Most lines of a wet cutting machine end at nine screw-in sockets behind its basin. This part holds them.

Datum: outer face of the basin's lip, at the level of the cable tray's floor; x along the basin from the plane where the sockets seat, y outward, z up.

- The lip covers z 183 to 233 and has two holes for M6 at x -56.5 and -28.5, z 200.
- Sockets: thread M20x1.5, 25 mm across flats. Plugs come from -x; the lines leave toward +x into an energy chain centred on y 77.
- The chain's upper run passes overhead with its underside at z 150.
- Above z 185 a moving arm passes at y 15.
- A plug may be pulled with 200 N along x.
- Spray; three needed a year.

The sockets must face along the basin, stay below the chain and hang from a lip well above them. An angle with a raised tab does all three in one piece: 4 mm S235, laser-cut, folded once, tapped and painted.

The socket face is 125 mm high, which leaves 25 mm under the chain. Three rows of three sit at 35 mm pitch, so neighbouring 25 mm hexagons are at least 6 mm apart. The middle column is at y 77, in line with the chain. The face ends at y 130.

The tab is 77 mm wide and rises to z 225 for the two M6 screws. At 4 mm thick it leaves 11 mm to the moving arm, enough for a flat hexagon head.

A 200 N pull on the outer column, 108 mm from the fold, gives 21,600 / (125 x 4² / 6) = 65 N/mm² at the fold. The tab bears more, as the panel hangs free below the lip: the pull acts 110 mm from the tab's middle and twists it with 22,000 N mm. That is 3 x 22,000 / (77 x 4²) = 54 N/mm² in shear, equal to 54 x √3 = 93 N/mm² in tension. S235 yields at 235 N/mm², so both hold.

The part in FreeCAD (millimetres):

```python
"""Socket panel. The sockets look along the basin, under the rim's level and under the chain's upper run."""

import math
import FreeCAD as App
import Part
from FreeCAD import Vector

LEFT = Vector(-1, 0, 0)
FAR = Vector(0, 1, 0)
BOTH = (-1, 1)
CLEAR = {3: 3.4, 4: 4.5, 5: 5.5, 6: 6.6, 8: 9, 10: 11}
BEND_R = {2: 2, 3: 3, 4: 4, 5: 5, 6: 8, 8: 10, 10: 12}  # inside radius by thickness
SOCKET_M = 20
RUNNER_H = 65
BEARER_H = 85
SKID_H = RUNNER_H + BEARER_H
BASIN_W = 1590
BASIN_H = 705
WALL_T = 4
RIM_Z = SKID_H + BASIN_H
TRAY_X = [495 * (k - 3.5) for k in range(8)]
TRAY_HOLES = 28
LIP_HOLE_DROP = 33
PANEL_X, PANEL_LEG, PANEL_W, PANEL_H, PANEL_TAB, PANEL_PITCH, PANEL_ROW = -700, 85, 130, 125, 225, 35, 27
X_CHAIN_Y = 872
X_CHAIN_FLOOR = 622


def folded(leg, width, t):
    """The section of a sheet t thick that is bent square between its leg and its width."""
    r = BEND_R[t]
    centre = Vector(-r, t + r, 0)
    diagonal = Vector(math.sqrt(0.5), -math.sqrt(0.5), 0)
    inside = Part.Arc(Vector(-r, t, 0), centre + diagonal * r, Vector(0, t + r, 0))
    outside = Part.Arc(Vector(t, t + r, 0), centre + diagonal * (r + t), Vector(-r, 0, 0))
    return Part.Face(Part.Wire([
        Part.makeLine(Vector(-leg, t, 0), Vector(-r, t, 0)),
        inside.toShape(),
        Part.makeLine(Vector(0, t + r, 0), Vector(0, width, 0)),
        Part.makeLine(Vector(0, width, 0), Vector(t, width, 0)),
        Part.makeLine(Vector(t, width, 0), Vector(t, t + r, 0)),
        outside.toShape(),
        Part.makeLine(Vector(-r, 0, 0), Vector(-leg, 0, 0)),
        Part.makeLine(Vector(-leg, 0, 0), Vector(-leg, t, 0)),
    ]))


def drill(shape, places, way, d, depth):
    """Holes whose mouths look along way."""
    return shape.cut([Part.makeCylinder(d / 2, depth, place, way * -1) for place in places])


def lip_screws(x, sheet):
    """A pair of screws through a sheet on the far lip."""
    return [Vector(x + s * TRAY_HOLES / 2, BASIN_W / 2 + sheet, RIM_Z - LIP_HOLE_DROP) for s in BOTH]


PANEL = Vector(PANEL_X, BASIN_W / 2, X_CHAIN_FLOOR)
PANEL_SOCKETS = [Vector(0, X_CHAIN_Y - BASIN_W / 2 + PANEL_PITCH * i, PANEL_ROW + PANEL_PITCH * j) for i in (-1, 0, 1) for j in range(3)]
PANEL_SCREWS = lip_screws(TRAY_X[2], WALL_T)

p = folded(PANEL_LEG, PANEL_W, WALL_T).extrude(Vector(0, 0, PANEL_H))
tab = Part.makeBox(PANEL_LEG - 2 * WALL_T, WALL_T, PANEL_TAB - PANEL_H, Vector(-PANEL_LEG, 0, PANEL_H))
p = p.fuse(tab).removeSplitter()
p = drill(p, PANEL_SOCKETS, LEFT, SOCKET_M, WALL_T)
p = drill(p, [screw - PANEL for screw in PANEL_SCREWS], FAR, CLEAR[6], WALL_T)

result = p
Part.show(result)
```
